In a hanging spring balancer the rope drum turns on a fixed spindle, which also anchors the balancing spring. A worm turns the spindle to change the setting. Depths run back from the cover's seam.
- Front support: an 18 mm bush, depth -9.8 to -4, put on from the front with the cover.
- Spring hub: 18 mm bore, 6 x 6 x 40 key centred at 21.5, up to depth 52. It slides on from the front.
- Drum: two 6004 bearings, at 52 to 64 and 86 to 98.
- Rear support: 16 mm bore from 123.5 to 130, in a pocket of 17.5 mm radius.
- Worm: single start, module 1.5, lead angle 4.8°, axis 24 mm aside at depth 115.5. Ratio 20 to 1.
- Dial: ring of 31 inner teeth, module 1.5, axis 15.75 mm above, at depths -13.6 to -10.1.
- Loads: spring torque 16.7 N m; one blow of about 6 kN on the front support if the spring breaks (estimate).
- Greased; 4,000 a year.

Everything slides on from the front, so the shaft grows toward the rear: 18 mm for bush and hub, 20 for the bearings, then a 25 mm shoulder that stops the rear bearing. The tail is 16 mm.

The worm wheel has 20 teeth and is cut on the shaft itself. Its root is 26.25 mm across, so a separate wheel on a 20 mm seat would have 3 mm under the teeth, too little for a keyway. The teeth are twisted to the worm's 4.8°.

The dial's pinion has 10 teeth and is milled into the first 3.5 mm of the journal. Its tips are no larger than the journal, because the cover's bush has to pass over them.

The blow decides the steel. Where the 18 mm length ends, 59 mm from the front support, it gives 6 kN x 59 mm / 570 mm³ = 620 N/mm². That calls for hardened 42CrMo4, and the blow itself is still to be tested. I turn the shaft from bar, hob the wheel, then harden. Hardening warps the shaft by more than the 0.01 mm of play in the bearings, so both journals and the bearing seat are turned 0.3 mm oversize and ground to size last.

The part in CadQuery (millimetres):

```python
"""Spindle."""

import math
import cadquery as cq

RUN = 0.05  # play of a running fit, taken off the shaft
DRUM_REAR = 98
HUB_FRONT = 52
BEARING_BORE = 20
LEAD_IN = 0.8
SHAFT_SEAT = BEARING_BORE - 0.01
BOX_BACK = 130
POCKET_BACK = 123.5
MODULE = 1.5
PINION_TEETH = 10
WHEEL_TEETH = 20
BACKLASH = 0.2
JOURNAL_D, TAIL_D, PINION_TIP, PINION_L, END_PLAY = 18, 16, -13.2, 3.5, 0.3
WHEEL_R, WHEEL_Y, WHEEL_W = MODULE * WHEEL_TEETH / 2, 115.5, 14
WORM_R = 9
LEAD_ANGLE = math.degrees(math.atan(MODULE / 2 / WORM_R))
KEY_W = 6
KEY_L = 40
KEY_Y = 21.5
KEY_FLOOR = 5.5


def polar(r, angle):
    return r * math.cos(math.radians(angle)), r * math.sin(math.radians(angle))


KEY = cq.Plane(origin=(-KEY_FLOOR, 0, KEY_Y), xDir=(0, 0, 1), normal=(-1, 0, 0))


def flank(teeth, inner, outer, thinner):
    """Three points (radius, degrees from the tooth's middle) of a 20 degree involute."""
    pitch_r = MODULE * teeth / 2
    base_r = polar(pitch_r, 20)[0]
    involute = lambda r: math.tan(a := math.acos(min(base_r / r, 1))) - a
    half = (math.pi * MODULE / 2 - thinner) / 2 / pitch_r + involute(pitch_r)
    return [(r, math.degrees(half - involute(r))) for r in (inner, (inner + outer) / 2, outer)]


PINION_FLANK, PINION_ROOT = flank(PINION_TEETH, 7.05, 9.2, BACKLASH), 5.9


def gear(plane, teeth, points, root, turn=0):
    """A gear's outline on plane with a tooth at turn degrees; each gap ends in an arc that reaches down to root."""
    step = 360 / teeth
    (r0, a0), (rm, am), (r1, a1) = points
    outline = plane.moveTo(*polar(r0, turn - a0))
    for mid in (turn + k * step for k in range(teeth)):
        outline = (
            outline.threePointArc(polar(rm, mid - am), polar(r1, mid - a1))
            .threePointArc(polar(r1, mid), polar(r1, mid + a1))
            .threePointArc(polar(rm, mid + am), polar(r0, mid + a0))
            .threePointArc(polar(root, mid + step / 2), polar(r0, mid + step - a0))
        )
    return outline.close()


WHEEL_FRONT, SHOULDER_D = WHEEL_Y - WHEEL_W / 2, 25
SPINDLE = [
    (JOURNAL_D - RUN, PINION_TIP, HUB_FRONT),
    (SHAFT_SEAT, HUB_FRONT + LEAD_IN, DRUM_REAR),
    (SHOULDER_D, DRUM_REAR, POCKET_BACK - END_PLAY),
    (TAIL_D - RUN, POCKET_BACK - END_PLAY, BOX_BACK),
]


def stepped(steps, edge=0.4):
    """The profile of a shaft of steps (diameter, from, to), with both ends chamfered."""
    corners = [(d / 2, z) for d, *ends in steps for z in ends]
    (r0, z0), (r1, z1) = corners[0], corners[-1]
    return [(0, z0), (r0 - edge, z0), (r0, z0 + edge), *corners[1:-1], (r1, z1 - edge), (r1 - edge, z1), (0, z1)]


twist = math.degrees(WHEEL_W * math.tan(math.radians(LEAD_ANGLE)) / WHEEL_R)
wheel = gear(
    cq.Workplane("XY", origin=(0, 0, WHEEL_FRONT)),
    WHEEL_TEETH,
    flank(WHEEL_TEETH, WHEEL_R - 1.1, WHEEL_R + MODULE, BACKLASH),
    WHEEL_R - 1.25 * MODULE,
    turn=-twist / 2,
).twistExtrude(WHEEL_W, twist)

pinion_gaps = gear(
    cq.Workplane("XY", origin=(0, 0, PINION_TIP)).circle(JOURNAL_D),
    PINION_TEETH,
    PINION_FLANK,
    PINION_ROOT,
    turn=90,
).extrude(PINION_L)

keyway = cq.Workplane(KEY).slot2D(KEY_L, KEY_W).extrude(KEY_W)

spindle = (
    cq.Workplane("XZ")
    .polyline(stepped(SPINDLE))
    .close()
    .revolve(360, (0, 0, 0), (0, 1, 0))
    .union(wheel)
    .cut(pinion_gaps)
    .cut(keyway)
)

result = spindle
```
